A wide lift-up machine door needs a grip along its lower edge that a hand finds anywhere near the middle.

Datum is the row of three screw holes in the door's 2 mm skin, at the middle and 250 mm to each side. M5 screws come from inside and stand 8 mm out of the front. The door's lower edge is 19 mm below the row, and a window opening starts 39 mm above it. The grip may stand out 40 mm.

The operator hooks the fingers in from below and pulls out and up. Normal pull is under 60 N; allow 300 N for a rough hand, on any 80 mm of length. 200 a year.

The same hook shape is wanted along the whole length, so it is an extrusion. At 600 mm each, 200 grips use 120 m a year, and an open section needs only a simple die.

The section has a 16 mm deep block against the door, a 5 mm bridge, and a 4 mm lip hanging down in front. Fingers enter from below into 28 mm of space, which narrows to 12 mm beside the block, and hook up behind the lip. It stands out 32 mm, and ends 2 mm above the door's edge.

A 300 N pull at the lip's end, 21 mm below the bridge, over 80 mm of length gives 300 × 21 / 213 = 30 MPa, far below the yield of 6063-T6.

The block is deep enough for blind M5 threads 10 mm long, so no screw shows. The bar is sawn, chamfered and tapped.

Bare fingers pull on the lip with up to 300 N, and sharp edges would cut them. So the die has 1.5 mm radii on all corners that a hand can reach, and the sawn ends have a 1 mm chamfer. Radii of 1 mm would run out to sharp points at that chamfer; 1.5 mm leaves 0.5 mm there. Only the two corners against the door stay square.

The part in build123d (millimetres):

```python
"""Door grip."""

import math
from build123d import *

GRIP_L = 600
GRIP_SCREWS = (-250, 0, 250)
THREAD_PITCH = {3: 0.5, 4: 0.7, 5: 0.8, 6: 1, 8: 1.25, 12: 1.75, 20: 2.5, 22: 1, 25: 1.5}
CUT = Mode.SUBTRACT


def spot(axis, u, v, w):
    return {"X": (w, u, v), "Y": (u, w, v), "Z": (u, v, w)}[axis]


def plane_of(axis, w):
    return {"X": Plane.YZ.offset(w), "Y": Plane.XZ.offset(-w), "Z": Plane.XY.offset(w)}[axis]


def rounds(axis, spots, d, a, b, mode=Mode.ADD):
    with BuildSketch(plane_of(axis, a)) as sketch:
        with Locations(*spots):
            Circle(d / 2)
    extrude(sketch.sketch, b - a, dir=spot(axis, 0, 0, 1), mode=mode)


def holes(axis, spots, d, a, b):
    rounds(axis, spots, d, a, b, CUT)


def prism(axis, corners, a, b, mode=Mode.ADD):
    """An outline of corners (u, v) or (u, v, radius)."""
    with BuildSketch(plane_of(axis, a)) as sketch:
        Polygon(*[c[:2] for c in corners], align=None)
        for corner in corners:
            if len(corner) > 2:
                fillet(sketch.vertices().sort_by_distance((*corner[:2], 0))[0], corner[2])
    extrude(sketch.sketch, b - a, dir=spot(axis, 0, 0, 1), mode=mode)


def drilled(axis, spots, d, a, b):
    """Blind holes that end in the point of a 118 degree drill."""
    way, point = math.copysign(1, b - a), d / 2 / math.tan(math.radians(59))
    holes(axis, spots, d, a, b)
    with Locations(*[Plane(spot(axis, u, v, b), z_dir=spot(axis, 0, 0, way)) for u, v in spots]):
        Cone(d / 2, 0, point, align=(Align.CENTER, Align.CENTER, Align.MIN), mode=CUT)


def tapped(axis, spots, m, a, b):
    """Blind threads, drilled three pitches deeper."""
    drilled(axis, spots, m - THREAD_PITCH[m], a, b + math.copysign(3 * THREAD_PITCH[m], b - a))
    holes(axis, spots, m, a, b)


# Rounded wherever a hand can reach
GRIP_SECTION = [(0, -7), (-16, -7, 1.5), (-16, 4, 1.5), (-28, 4, 1.5), (-28, -17, 1.5), (-32, -17, 1.5), (-32, 9, 1.5), (0, 9)]

with BuildPart() as part:
    prism("X", GRIP_SECTION, -GRIP_L / 2, GRIP_L / 2)
    for end in (0, -1):
        chamfer(part.edges().group_by(Axis.X)[end], 1)    # the sawn ends
    tapped("Y", [(x, 0) for x in GRIP_SCREWS], 5, 0, -10)

result = part.part
```
